The part links a thin brass wheel to the next stage of a servo's gears and carries that wheel on a fixed pin. It turns at up to 2,520 rpm in grease and carries 0.04 N·m at stall.

Datum: its lower end, Z up, mm.
- Pin: hardened, Ø2 h6, right through.
- Brass wheel: bore Ø3.0, from Z 0 to 1.0, joined to this part for good.
- Driven wheel: brass, module 0.3, 49 teeth, 20°, profile shift −0.4, axis 9.0 away, from Z 1.4 to 2.6.
- A thrust face lies 0.05 below the datum, and another gear turns on the same pin from Z 2.95.

The bore must stay free on the pin after joining. 30,000 a year.

Eleven teeth in module 0.3 fit the 9.0 distance. At 20° so few teeth are undercut unless shifted by about 0.36, so I use +0.4, which also cancels the wheel's shift.

That leaves a wall of only 0.38 between tooth root and pin. Brass would wear on the pin at this speed, so it is 16MnCr5 with a thin hard case, turned, reamed, hobbed and phosphated.

The lowest 1.0 of the teeth is turned down to stubs on Ø3.03, which bite into the brass wheel. I keep the interference to 0.03, because a heavier press would close the thin bore. The bore is reamed to 2.03 for the same reason; a plug gauge after pressing has to prove the play.

The remaining teeth are 1.9 long, cover the driven wheel and end 0.05 below the next gear.

The part in CadQuery (millimetres):

```python
"""First pinion."""

from math import acos, cos, pi, radians, sin, tan
import cadquery as cq

FIRST_PINION = (0.3, 11, 0.4, 20, 0.02)  # module, count, shift, angle, topping: turned off the tips
BACKLASH = 0.015
PIN_BORE = 2.03
EDGE = 0.1
FIRST_PRESS = 0.03  # lighter on the thin-walled first pinion, so that its bore stays free on the pin
FIRST_FACE = 0.8
FIRST_HUB_H = 0.2
FIRST_SEAT = 3
FIRST_PINION_FACE = 1.9
FIRST_SEAT_L = FIRST_HUB_H + FIRST_FACE


def root_radius(teeth):
    module, count, shift, _, _ = teeth
    return module * (count / 2 - 1.25 + shift)


def tip_radius(teeth):
    module, count, shift, _, topping = teeth
    return module * (count / 2 + 1 + shift) - topping


def polar(radius, angle):
    return radius * cos(angle), radius * sin(angle)


def toothed(teeth, z):
    """Involute outline with rounded roots at height z, one tooth on +X."""
    module, count, shift, angle, _ = teeth
    pressure = radians(angle)
    pitch = module * count / 2
    base, tip, root = pitch * cos(pressure), tip_radius(teeth), root_radius(teeth)
    foot = root + module / 4
    start = max(base, foot)
    half = (pi / 2 + 2 * shift * tan(pressure)) / count - BACKLASH / (2 * pitch) + tan(pressure) - pressure
    radii = [start + (tip - start) * (step / 4) ** 1.5 for step in range(5)]
    flank = [(r, half - tan(acos(base / r)) + acos(base / r)) for r in radii]
    step, heel = 2 * pi / count, flank[0][1]

    outline = cq.Workplane("XY", origin=(0, 0, z)).moveTo(*polar(foot, -heel))
    for tooth in range(count):
        mid = tooth * step
        rising = [polar(r, mid - a) for r, a in flank]
        falling = [polar(r, mid + a) for r, a in reversed(flank)]
        if start > foot:
            outline = outline.lineTo(*rising[0])
        outline = (
            outline.spline(rising[1:], includeCurrent=True)
            .threePointArc(polar(tip, mid), falling[0])
            .spline(falling[1:], includeCurrent=True)
        )
        if start > foot:
            outline = outline.lineTo(*polar(foot, mid + heel))
        outline = outline.threePointArc(polar(root, mid + step / 2), polar(foot, mid + step - heel))
    return outline.close()


def turned(points):
    """A closed polygon of radii and heights, revolved about the Z axis."""
    return cq.Workplane("XZ").polyline(points).close().revolve(360, (0, 0, 0), (0, 1, 0))


teeth = FIRST_PINION
face = FIRST_PINION_FACE
seat_d = FIRST_SEAT
seat_l = FIRST_SEAT_L
press = FIRST_PRESS

seat_r, tip = (seat_d + press) / 2, tip_radius(teeth) + EDGE
length = seat_l + face
bore_r, lead_in = PIN_BORE / 2, EDGE / 2

seat = turned([(seat_r - EDGE, 0), (seat_r, EDGE), (seat_r, seat_l), (tip, seat_l), (tip, 0)])
bore = turned(
    [
        (0, 0),
        (bore_r + lead_in, 0),
        (bore_r, lead_in),
        (bore_r, length - lead_in),
        (bore_r + lead_in, length),
        (0, length),
    ]
)

result = toothed(teeth, 0).extrude(length).cut(seat).cut(bore)
```
